- The middle piece of a robot's ankle, which pitches 35° back to 45° forward and rolls 20° either way about two crossing axes.
- Datum: the point where the axes meet.
- Pitch axis, side to side: an 18 mm trunnion (f7) that turns in the leg bone. The thrust faces of the bone's bushes lie 12.3 mm either side of the datum.
- Roll axis, fore and aft: a 12 mm pin (f7) that turns in the foot's posts. Their thrust faces lie 23.3 mm from the datum. The pin also passes through the trunnion.
- Free room: 46 mm above the datum in the bone's fork, 36 mm below it to the foot.
- Worst load: 8.6 kN along the leg, from two 4 kN actuators and half the loaded body.
- Both pins go in by hand. 200 a year.

Two bores that cross in one block are the shortest way to join the axes. Because the pin runs through the trunnion as well, it locks trunnion and block together without another fastener.

The block is 42CrMo4, milled round the trunnion's bore. The 12 mm bore is reamed across it in a jig, since the pin only enters if both bores meet.

It measures 46.4 mm fore and aft and 24.4 mm across, which leaves 0.1 mm to each thrust face. The height of 24 mm leaves 3 mm of steel above and below the 18 mm bore, and the corners are rounded to 3 mm.

If the block passed the whole 8.6 kN to the pin, each arm would press on 12 × 14.2 mm with 25 MPa. The trunnion presses with 20 MPa. Blackening protects the steel without using up the fits.

The part in build123d (millimetres):

```python
"""Ankle cross."""

import math
from types import SimpleNamespace as Sizes
from build123d import *

BOARD = 1.6
WIPER = 2


def linear_sizes(family, stroke, **own):
    a = Sizes(**{**vars(family), **own}, stroke=stroke)
    a.z_cap = a.eye + a.cell[1]
    a.z_board = a.z_cap + a.wall + a.room + BOARD
    a.z_shell = a.z_board + 5
    a.z_stator = a.z_shell + 6
    screw, motor = a.z_shell + 3 + a.roller[1] + stroke + 2, a.z_stator + a.stator[2] + 1 + a.brake[0] + 4 + a.main[2] + a.lock
    a.z_end = max(screw, motor)
    a.z_front = a.z_end - a.lock
    a.z_main = a.z_front - a.main[2]
    a.z_brake = a.z_main - 4 - a.brake[0]
    a.z_guide = a.z_end + 1
    a.z_nose = a.z_guide + a.guide[1] + WIPER + 1
    a.z_tip = a.z_nose + 1
    a.closed = a.z_tip + a.eye
    return a


L60 = Sizes(d=60, waist=52, pcd=54, screw=3, stator=(48, 35, 65), nut=28, main=(30, 47, 9), rear=(25, 32, 4), lock=5, guide=(23, 7), rod=13.5, shank=(15, 12, 2), roller=(4.5, 22), brake=(18, 1.5),
            lead=3, eye=17, cell=(24, 10), stud=(12, 1), tip=(8, 8), wall=5, room=10, board=47, pins=41, notch=23, rated=2600, peak=4000, speed=220, efficiency=0.78)
ANKLE_DRIVE = linear_sizes(L60, 85, eye=18)
ANKLE = Sizes(drive=ANKLE_DRIVE, top=(0, 243), heel=(-45, 18, 9), spread=31, ball=(19, 11.5, 9, 13, 24, 8), ball_foot=17, pin=12, bush=12, trunnion=18, block=(23.2, 12.2, 12), cheek_y=(13.3, 22.3), cheek=15,
              post=(24.3, 36, 10), foot=(80, 36, 46), pcd=66, screw=6, holes=(50, 130, 230, 310), sensor=(80, 24))
FRONT = Plane.YZ
SIDE = Plane.XZ
CUT = Mode.SUBTRACT


def outline(*corners):
    """A face inside straight lines from corner to corner (x, y, radius)."""
    points = [Vector(c[0], c[1]) for c in corners]
    edges, stops = [], []
    for k, corner in enumerate(corners):
        p, r = points[k], corner[2] if len(corner) > 2 else 0
        a, b = (points[k - 1] - p).normalized(), (points[(k + 1) % len(points)] - p).normalized()
        half = math.radians(a.get_angle(b)) / 2
        run = r / math.tan(half)
        stops.append((p + a * run, p + (a + b).normalized() * (r / math.sin(half) - r) if r else None, p + b * run))
    for (first, middle, last), following in zip(stops, stops[1:] + stops[:1]):
        if middle is not None:
            edges.append(Edge.make_three_point_arc(first, middle, last))
        if (following[0] - last).length > 1e-6:
            edges.append(Edge.make_line(last, following[0]))
    return Face(Wire(edges))


def oblong(x0, x1, y0, y1, r=0):
    return outline((x0, y0, r), (x1, y0, r), (x1, y1, r), (x0, y1, r))


def disc(d, x=0, y=0):
    return Face(Wire.make_circle(d / 2, Plane(origin=(x, y, 0))))


def slab(plane, face, start, stop, mode=Mode.ADD):
    """Extrudes a sketch between two heights above its plane."""
    extrude(plane.offset(start) * face, amount=stop - start, dir=plane.z_dir, mode=mode)


def across(face, half, mode=Mode.ADD):
    """Extrudes a side view to both sides."""
    slab(SIDE, face, -half, half, mode)


joint = ANKLE

x, y, z = joint.block
with BuildPart() as cross:
    across(oblong(-x, x, -z, z, z / 4), y)
    across(disc(joint.trunnion), y, CUT)
    slab(FRONT, disc(joint.pin), -x, x, CUT)

result = cross.part
```
